Pupils use this to hold two robot parts exactly 10 mm apart on one M2.5 screw. The screw passes through it freely and clamps it end to end with up to 1,000 N. The space round the screw is 6 mm across.

It must be possible to hold the spacer still with a 0.7 mm pin while the screw is tightened, from whichever side the pin can reach. Dry classrooms, bare hands. 3,000 a year.

A plain tube does it: 5 mm outside, 10 mm long, bored 2.7 mm for the M2.5 screw. Free-cutting steel comes off a bar lathe quickly with clean ends. It is blackened and then oiled: the black layer alone hardly stops rust, but the oil that it holds does so in a dry classroom.

For the holding pin, three 0.8 mm holes are drilled right through at 60 degrees to each other. That gives six openings, so one is always within 30 degrees of the pin. They sit 6.5 mm up, away from the end faces.

The holes make the weakest section. The tube has 13.9 mm2, the six openings take about 5.5, and 1,000 N on the remaining 8.4 mm2 is 120 MPa. The steel carries that easily. Chamfers of 0.2 mm at both ends take off the burrs.

The model, in CadQuery:

```python
"""Spacer."""

import cadquery as cq

SPACER = (5, 10, 2.7, 0.2)
SPACER_HOLES = (6.5, 6, 0.8)


def ring(outside, high, bore, edge):
    return (
        cq.Workplane("XY")
        .circle(outside / 2)
        .circle(bore / 2)
        .extrude(high)
        .edges("%CIRCLE")
        .chamfer(edge)
    )


high, count, d = SPACER_HOLES
spacer = ring(*SPACER)
drill = cq.Workplane("YZ", origin=(0, 0, high)).circle(d / 2).extrude(SPACER[0], both=True)
for k in range(count // 2):
    spacer = spacer.cut(drill.rotate((0, 0, 0), (0, 0, 1), 360 * k / count))

result = spacer
```
